A 36 mm cylinder, 29.5 mm from its lower stop to its ceiling, needs a piston that travels 9 mm and ends its stroke on both. Heights are from the lower stop with the piston resting on it. The stop has a recess in its middle, 11 mm across and 5.6 mm deep. A 10 mm rod with an M5 thread in its end stands at 2 mm. A closing spring, 28 mm outside, stands at 4 mm and presses with up to 182 N. Its upper end bears at 32.1 mm, in a 29 mm recess in the ceiling. Air at up to 8 bar enters through 2.5 mm holes in the cylinder wall, centred at 3 mm and 24.5 mm, and must reach the piston's faces at either end of travel. Friction has to be low, because the spring alone must move it when the air fails. 600 a year.

Travel and stops set the length: 29.5 - 9 = 20.5 mm. The piston is a cup, so most of the spring sits inside that length instead of adding to it: at the top of travel it is 19.1 mm long, with 16.5 mm in the cup and 2.6 mm in the ceiling's recess. Brass C360 turns quickly and slides well on the cylinder wall.

The guiding lands are 35.85 mm across and run only from 4.5 to 13.8 mm. Above and below, the piston is relieved to 34 mm, so neither air hole is covered at the ends of travel.

One O-ring of 2.4 mm cord sits in a 31.7 mm groove. The radial room is 2.15 mm, a squeeze of 10%, which keeps friction low. The cup wall behind the groove is 1.35 mm.

A 10 mm pilot centres the rod, and an M5 screw passes through the web from below. Its head, 8.5 mm across and 5 mm high, hangs free in the stop's recess. A small O-ring seat under the rod's end seals the screw hole. A 16 mm boss below meets the stop.

The model, in build123d:

```python
"""Piston."""

from build123d import *

EDGE = 0.5
LEAD_IN = 0.3
BORE_D, BORE_TOP = 36, 38
COVER_TOP = 8.5
STROKE = 9
PISTON_D, PISTON_H = BORE_D - 0.15, BORE_TOP - COVER_TOP - STROKE
PISTON_BOSS_D, PISTON_BOSS_H = 16, 1
PISTON_RELIEF_D, PISTON_LANDS = 34, (4.5, 13.8)  # air passes round both ends
PISTON_GROOVE_D, PISTON_GROOVE_Z, PISTON_GROOVE_W = 31.7, 7.5, 3.2
CUP_D, CUP_FLOOR, PISTON_WEB, SCREW_CLEAR_D = 29, 4, 2, 5.3
GASKET_SEAT_D, GASKET_SEAT_DEPTH = 7.5, 0.8  # an O-ring under the rod's end shuts the screw hole
ROD_BORE = 10


def turned(outline):
    """A piece turned about Z from its half section of (diameter, z) corners."""
    with BuildPart() as piece:
        with BuildSketch(Plane.XZ):
            Polygon(*[(d / 2, z) for d, z in outline], align=None)
        revolve(axis=Axis.Z)
    return piece.part


low, high = PISTON_LANDS
groove_top = PISTON_GROOVE_Z + PISTON_GROOVE_W
cone = (PISTON_D - PISTON_RELIEF_D) / 2

result = turned([
    (SCREW_CLEAR_D, 0), (PISTON_BOSS_D, 0), (PISTON_BOSS_D, PISTON_BOSS_H), (PISTON_RELIEF_D - 2 * EDGE, PISTON_BOSS_H),
    (PISTON_RELIEF_D, PISTON_BOSS_H + EDGE), (PISTON_RELIEF_D, low - cone), (PISTON_D, low),
    (PISTON_D, PISTON_GROOVE_Z), (PISTON_GROOVE_D, PISTON_GROOVE_Z), (PISTON_GROOVE_D, groove_top), (PISTON_D, groove_top),
    (PISTON_D, high), (PISTON_RELIEF_D, high + cone), (PISTON_RELIEF_D, PISTON_H - EDGE), (PISTON_RELIEF_D - 2 * EDGE, PISTON_H),
    (CUP_D + 2 * EDGE, PISTON_H), (CUP_D, PISTON_H - EDGE), (CUP_D, CUP_FLOOR),
    (ROD_BORE + 2 * LEAD_IN, CUP_FLOOR), (ROD_BORE, CUP_FLOOR - LEAD_IN), (ROD_BORE, PISTON_WEB),
    (GASKET_SEAT_D, PISTON_WEB), (GASKET_SEAT_D, PISTON_WEB - GASKET_SEAT_DEPTH), (SCREW_CLEAR_D, PISTON_WEB - GASKET_SEAT_DEPTH),
])
```
